This is the last gear of a micro servo and also its output shaft, turning 90° each way with up to 0.2 N m; 300,000 a year, in damp air. An 8-tooth pinion (module 0.37, 25°, tips 3.82 mm across) drives it at 3.125:1 from an axis 6.1 mm away, and from its underside at z = 0 it must reach z = 8.5 with a 20-tooth horn spline, 3.9 mm across and at least 3 mm long, with a 1.5 mm screw hole. It stands on a hub 2.28 mm across that takes a 45 N push, turns a sensor shaft of 1.2 mm (0.95 over a 2 mm long flat) that enters 2.8 mm and may float 0.3 mm, and runs in a 4.06 mm bore in a roof from z = 4.3 to 5.35, under which a fixed stop, 130° long and centred on the flat's side at neutral, hangs to z = 2.9 between radii of 2.1 and 3.5 mm, its two ends rounded into the roof with a radius of 0.4 mm.

Wheel, journal and spline are one moulding, so no joint has to carry the 0.2 N m. The ratio gives 25 teeth. At the pitch radius of 4.62 mm they take 43 N, and over a 3.8 mm face that is about 68 MPa of bending, which calls for glass-filled nylon.

The fixed stop runs in a groove 1.2 mm deep. A 50° rib across it meets the stop after 90° each way. The groove leaves a rim of 0.53 mm behind the upper part of the teeth, the weakest place, but two thirds of the face stay on solid wheel.

A ring of 8 x 7.2 mm on the wheel runs 0.2 mm under the roof and takes a pull on the horn. The journal is 4 mm.

The socket is 0.04 mm tight on the sensor's flat, so the sensor follows without play. It is 3.1 mm deep, so a push never reaches the shaft's end. Its round mouth is 1.2 mm deep, because the shoulder at the foot of the shaft's flat stands at 0.8 mm and floats up to 1.1 mm: in a 1 mm mouth it would lift the wheel 0.1 mm off its hub. That still leaves 1.6 mm of grip on the flat.

The model, in build123d:

```python
"""Output gear. Last wheel, stop groove, journal and spline in one piece; z = 0 is the wheel's underside, which stands on the second gear's hub."""

from collections import namedtuple
from math import acos, cos, degrees, pi, radians, tan
from build123d import *

WALL = 0.8  # the case's roof, without the raised ring round the bore
LEAD_IN = 0.3
COVER_H = 5.5
MIDDLE_H = 10.2
SEAM = COVER_H + MIDDLE_H
PLAY = 0.05  # from the journal's end up to the top of its bore
TURRET_H = 9.6
RING_H = 0.25
ROOF = TURRET_H - WALL
CENTRES = 6.1
MOTOR_CENTRES = 5.7
Stage = namedtuple("Stage", "centres pinion wheel face angle shift pinion_tip wheel_tip")
STAGE_1 = Stage(MOTOR_CENTRES, 9, 48, 0.8, 20, 0.5, 2.38, 9.82)
STAGE_2 = Stage(CENTRES, 10, 38, 1, 20, 0.4, 3.26, 9.92)
STAGE_3 = Stage(CENTRES, 10, 32, 1.8, 25, 0.25, 3.62, 9.7)
STAGE_4 = Stage(CENTRES, 8, 25, 3.8, 25, 0.2, 3.82, 9.8)
BACKLASH = 0.03  # taken off the wheel's teeth; the bores' play adds to it
ROOT_CLEAR = 0.06  # under the mate's tips
ROOT_ROUND = 0.45  # modules
WHEEL_GAP = 0.25  # between wheels that lie over each other
END_PLAY = 0.2
DECK_BOSS_H = 0.15
GEAR_1_Z = SEAM + DECK_BOSS_H
GEAR_2_Z = GEAR_1_Z + STAGE_1.face + WHEEL_GAP
GEAR_3_Z = GEAR_2_Z + STAGE_2.face + WHEEL_GAP
OUTPUT_Z = GEAR_3_Z + STAGE_3.face + WHEEL_GAP
SPLINE_TOP = 28.7
SPLINE_D = 3.9
SPLINE_ROOT_D = 3.6
SPLINE_TEETH = 20
SPLINE_CHAMFER = 0.25
HORN_HOLE_D = 1.5
HORN_HOLE_DEPTH = 4.6
JOURNAL_D = 4
COLLAR_D = 8  # the ring that runs under the roof
GROOVE_D = 7.2  # round the journal, for the top case's stop
GROOVE_DEPTH = 1.2  # leaves two thirds of the teeth's face on the solid wheel
GROOVE_R = 0.15
LUG_ANGLE = 50  # the rib across the groove
POT_SHAFT_D = 1.2
POT_FLAT = 0.95  # across the flat
POT_FLAT_L = 2
POT_SHAFT_IN = 2.8  # into the output gear; it enters round, where it is bent most
POT_FLOAT = 0.3  # each way in its housing, and under the socket's floor, so that the shaft takes no thrust
POT_GRIP = 0.04  # the socket is tight on the flat, so that the wiper follows without play
POT_MOUTH = POT_SHAFT_IN - POT_FLAT_L + POT_FLOAT + 0.1  # the socket's round mouth, clear of the flat's shoulder when the shaft floats up
UP = (Align.CENTER, Align.CENTER, Align.MIN)
DOWN = (Align.CENTER, Align.CENTER, Align.MAX)


def level(z):
    return Plane.XY.offset(z)


def rim(part, z):
    """The edges that lie flat at height z."""
    return part.edges().filter_by(lambda e: abs(e.bounding_box().min.Z - z) + abs(e.bounding_box().max.Z - z) < 1e-3)


def circle_at(part, x, y, z, d):
    return rim(part, z).filter_by(GeomType.CIRCLE).filter_by(lambda e: (e.arc_center - Vector(x, y, z)).length + abs(e.radius - d / 2) < 0.03)


def sector(inner, outer, start, angle):
    with BuildSketch() as wedge:
        with BuildLine():
            a = CenterArc((0, 0), inner, start, angle)
            b = CenterArc((0, 0), outer, start, angle)
            Line(a @ 0, b @ 0)
            Line(a @ 1, b @ 1)
        make_face()
    return wedge.sketch


def root_r(stage, pinion):
    return stage.centres - (stage.wheel_tip if pinion else stage.pinion_tip) / 2 - ROOT_CLEAR


def gear_outline(stage, pinion, facing):
    """Involute teeth with round roots. A pinion has a tooth, a wheel a gap, at the angle facing."""
    teeth, shift, tip, thinner = (stage.pinion, stage.shift, stage.pinion_tip / 2, 0) if pinion else (stage.wheel, -stage.shift, stage.wheel_tip / 2, BACKLASH)
    module, alpha = 2 * stage.centres / (stage.pinion + stage.wheel), radians(stage.angle)
    base, root = module * teeth / 2 * cos(alpha), root_r(stage, pinion)
    throat = root + ROOT_ROUND * module
    foot = max(base, throat)

    def involute(angle):
        return tan(angle) - angle

    def flank(r, middle, side):
        half = (pi / 2 + 2 * shift * tan(alpha) - thinner / module) / teeth + involute(alpha) - involute(acos(min(base / r, 1)))
        return Vector(r, 0).rotate(Axis.Z, middle + side * degrees(half))

    pitch, edges = 360 / teeth, []
    arcs = ((0, 0.1, 0.3), (0.3, 0.6, 1)) if pinion else ((0, 0.4, 1),)
    for k in range(teeth):
        middle = facing + pitch * (k if pinion else k + 0.5)
        for side in (-1, 1):
            edges += [Edge.make_three_point_arc(*[flank(foot + f * (tip - foot), middle, side) for f in arc]) for arc in arcs]
            if foot > throat:
                edges.append(Edge.make_line(flank(throat, middle, side), flank(foot, middle, side)))
        edges.append(Edge.make_three_point_arc(*[flank(tip, middle, side) for side in (-1, 0, 1)]))
        edges.append(Edge.make_three_point_arc(flank(throat, middle, 1), flank(root, middle + pitch / 2, 0), flank(throat, middle + pitch, -1)))
    with BuildSketch() as outline:
        add(Face(Wire(edges)))
    return outline.sketch


def flat_outline(across):
    """The D section of the potentiometer's shaft, and of its socket."""
    with BuildSketch() as section:
        Circle(POT_SHAFT_D / 2)
        with Locations((across - POT_SHAFT_D / 2, 0)):
            Rectangle(POT_SHAFT_D, 2 * POT_SHAFT_D, align=(Align.MIN, Align.CENTER), mode=Mode.SUBTRACT)
    return section.sketch


def spline_outline():
    """Rounded teeth: an arc over each crest and one through each gap."""
    step, mean = 90 / SPLINE_TEETH, (SPLINE_D + SPLINE_ROOT_D) / 2
    wave = [Vector((mean, SPLINE_D, mean, SPLINE_ROOT_D)[k % 4] / 2, 0).rotate(Axis.Z, (k - 1) * step) for k in range(4 * SPLINE_TEETH + 1)]
    with BuildSketch() as outline:
        add(Face(Wire([Edge.make_three_point_arc(*wave[k:k + 3]) for k in range(0, 4 * SPLINE_TEETH, 2)])))
    return outline.sketch


face = STAGE_4.face
collar = SEAM + ROOF - END_PLAY - OUTPUT_Z
journal = SEAM + TURRET_H + RING_H - OUTPUT_Z - PLAY
top = SPLINE_TOP - OUTPUT_Z
with BuildPart() as gear:
    with BuildSketch(level(journal)):
        add(spline_outline())
    extrude(amount=top - journal)
    with BuildSketch(Plane.XZ):
        edge = SPLINE_D / 2 - SPLINE_CHAMFER
        Polygon((edge, top), (edge + 1, top - 1), (edge + 1, top), align=None)
    revolve(axis=Axis.Z, mode=Mode.SUBTRACT)

    # wheel, journal, and the groove whose two ends meet the stop
    extrude(gear_outline(STAGE_4, False, 180), amount=face)
    Cylinder(JOURNAL_D / 2, journal, align=UP)
    with BuildPart(mode=Mode.SUBTRACT) as groove:
        with BuildSketch(level(face - GROOVE_DEPTH)):
            add(sector(JOURNAL_D / 2, GROOVE_D / 2, LUG_ANGLE / 2 - 180, 360 - LUG_ANGLE))
        extrude(amount=GROOVE_DEPTH)
        fillet(rim(groove, face - GROOVE_DEPTH), GROOVE_R)

    # the collar is a ring, so that the rib passes under the stop's rounded root
    with BuildSketch(level(face)):
        Circle(COLLAR_D / 2)
        Circle(GROOVE_D / 2, mode=Mode.SUBTRACT)
    extrude(amount=collar - face)

    # the socket, whose floor is clear of the potentiometer's shaft
    extrude(flat_outline(POT_FLAT - POT_GRIP), amount=POT_SHAFT_IN + POT_FLOAT, mode=Mode.SUBTRACT)
    Cylinder(POT_SHAFT_D / 2, POT_MOUTH, align=UP, mode=Mode.SUBTRACT)
    chamfer(circle_at(gear, 0, 0, 0, POT_SHAFT_D), LEAD_IN / 2)

    with Locations(level(top)):
        Cylinder(HORN_HOLE_D / 2, HORN_HOLE_DEPTH, align=DOWN, mode=Mode.SUBTRACT)

result = gear.part
```
